Eight corners of a clear guard have to be tied together from inside: four on the deck, four under the roof. One block should fit all of them, left and right, top and bottom.

At a rear corner three sheets meet at right angles: the deck or roof, an end pane and the rear pane. Front corners have only the first two. Each sheet lies flat on the block and is held by one M4 screw that reaches 6 mm past the sheet. The panes' 5 mm holes need at least 10 mm from centre to edge.

The worst load comes from someone leaning sideways on the roof with 150 N, 642 mm above the deck. The rear pane, with screws 365 mm apart, then lifts one block with 264 N, and the end pane adds 141 N, about 400 N in all. The guard is wiped daily with 70% ethanol. Yearly need: 1,200.

A cube with a thread in the middle of three neighbouring faces fits every corner once it is turned, so there are no left and right versions. At a front corner one thread stays empty.

The edge is 25 mm. That puts each screw 12.5 mm from the neighbouring faces, which gives the panes' holes their distance from the edge. It also keeps the threads apart: each M4 core hole is 10.2 mm deep and ends 2.3 mm before the cube's centre. In a 20 mm cube they would pass the centre and run into each other.

The threads are 8.1 mm deep for screws that enter 6 mm. Under 400 N the engaged thread has about 38 mm² in shear (pi x 4 x 6 / 2), so roughly 11 MPa, which is little for 6061-T6.

The blocks are sawn from square bar, drilled and tapped in a jig, tumbled and anodised against the ethanol. The four upright edges are rounded to 2 mm.

CAD program (FreeCAD, mm):

```python
"""Corner block."""

import FreeCAD as App
import Part
from FreeCAD import Vector

PITCH = {3: 0.5, 4: 0.7, 5: 0.8, 6: 1, 8: 1, 10: 1.5}  # coarse threads, but M8 is fine; this part uses only M4
GUARD_THREAD = (4, 8.1)
BLOCK = 25
UP = Vector(0, 0, 1)
EAST = Vector(1, 0, 0)
NORTH = Vector(0, 1, 0)


def tap(shape, m, places, depth):
    """Blind thread; the core hole goes three pitches deeper."""
    for point, way in places:
        core = Part.makeCylinder((m - PITCH[m]) / 2, depth + 3 * PITCH[m], point, way * -1)
        thread = Part.makeCylinder(m / 2, depth, point, way * -1)
        shape = shape.cut(core.fuse(thread))
    return shape


block = Part.makeBox(BLOCK, BLOCK, BLOCK, Vector(-BLOCK / 2, -BLOCK / 2, -BLOCK / 2))
block = block.makeFillet(2, [e for e in block.Edges if e.BoundBox.ZLength > BLOCK / 2])
block = tap(block, GUARD_THREAD[0], [(way * (BLOCK / 2), way) for way in (UP, EAST, NORTH)], GUARD_THREAD[1])

result = block.removeSplitter()
Part.show(result)
```
